- Connects a door frame's upright to the shell beside it, so that the frame does not sway when the dome moves or the door is pulled.
- The upright is a 50 × 50 × 3 mm tube in aluminium 6061, 2,056 mm long, its corners rounded to 6 mm. Datum: its foot and its outer side.
- The shell ends in an upright plastic flange, 6 mm thick, which lies against the front plane of the upright and reaches 68 mm past its outer side.
- That flange takes M8 bolts 43 mm from the upright, at 212, 662, 1,112, 1,562 and 2,012 mm above the foot.
- Load: about 0.5 kN in all, toward or away from the dome's centre.
- Indoors, dry.
- One on each side of the door, four a year.

Five bolts share 0.5 kN, so each pulls with about 100 N at 43 mm from the tube. Even if only 100 mm of plate answers, 4,300 N mm on 1,070 mm³ is 4 MPa. The 8 mm thickness is therefore about stiffness and a sound weld to the 3 mm tube: the plate is flush with the upright's front, where the corner is round for the first 6 mm, so only the last 2 mm of its edge meet the flat side.

The plate is cut by laser from 6061-T6, the alloy of the upright it is welded to, and painted afterwards. It is as long as the upright, 2,056 mm, and 68 mm wide, so it backs the plastic flange right to its edge. The 9 mm holes sit 25 mm from the free edge. Pattern and outline are flat and plain, so the same piece turned over serves the other side of the door.

The model, in CadQuery:

```python
"""Jamb flange. Welded along a jamb's outer side, flush with its front.

Drawn flat, with the middle of its outline on the origin: x runs away from the jamb, whose outer side is at x = -34, and y runs up from its foot at y = -1028.
"""

import cadquery as cq


class Tube:
    """A stock hollow section; a round one has no height."""

    def __init__(self, w, h, wall):
        self.w, self.h, self.wall = w, h, wall


class Cut:
    """A sawn length along X; each end has a mitre (in plan) and a bevel (in elevation)."""

    def __init__(self, tube, length, start=(0, 0), end=(0, 0)):
        self.tube, self.length, self.start, self.end = tube, length, start, end


METRIC = {3: (0.5, 3.4, 5.5, 2.5), 4: (0.7, 4.5, 7, 3), 5: (0.8, 5.5, 8.5, 4), 6: (1, 6.6, 10, 5), 8: (1.25, 9, 13, 6), 10: (1.5, 11, 16, 8), 12: (1.75, 13.5, 18, 10), 16: (2, 17.5, 24, 14), 20: (2.5, 22, 30, 17)}
HEAD_Z = 1570
YOKE_H = 100
PAD_T = 25
CROWN_TUBE = Tube(100, 180, 5)
RADIAL_TUBE = Tube(60, 100, 4)
GIRDER_Z = HEAD_Z + YOKE_H + PAD_T
FRAME_Z = GIRDER_Z + CROWN_TUBE.h
DECK_Z, DECK_T = FRAME_Z + RADIAL_TUBE.h, 5
FLOOR_Z = DECK_Z + DECK_T
DOOR_Z = 1990
DOOR_W = 900
DOOR_H = 2050
DOOR_GAP = 4
JAMB_TUBE = Tube(50, 50, 3)
RECESS_W = 984
CHEEK_FLANGE = 80
CHEEK_BOLT = 55
CHEEK_BOLT_Z = range(2200, 4100, 450)
THRESHOLD_T = 8
OPENING_W, OPENING_TOP = DOOR_W + 2 * DOOR_GAP, DOOR_Z + DOOR_H + DOOR_GAP
JAMB_Z = FLOOR_Z + THRESHOLD_T
JAMB = Cut(JAMB_TUBE, OPENING_TOP - JAMB_Z)
DOOR_HEAD = Cut(JAMB_TUBE, OPENING_W + 2 * JAMB_TUBE.w)
JAMB_FLANGE_W = RECESS_W / 2 + CHEEK_FLANGE - DOOR_HEAD.length / 2
length = JAMB_FLANGE_W
width = JAMB.length
thick = THRESHOLD_T
holes = [(JAMB_FLANGE_W / 2 + CHEEK_BOLT - CHEEK_FLANGE, z - JAMB_Z - JAMB.length / 2) for z in CHEEK_BOLT_Z]
d = METRIC[8][1]
corner = 5

plate = (
    cq.Workplane("XY")
    .rect(length, width)
    .extrude(thick)
    .edges("|Z")
    .fillet(corner)
    .faces(">Z")
    .workplane(origin=(0, 0, thick))
    .pushPoints(holes)
    .hole(d)
)

result = plate
```
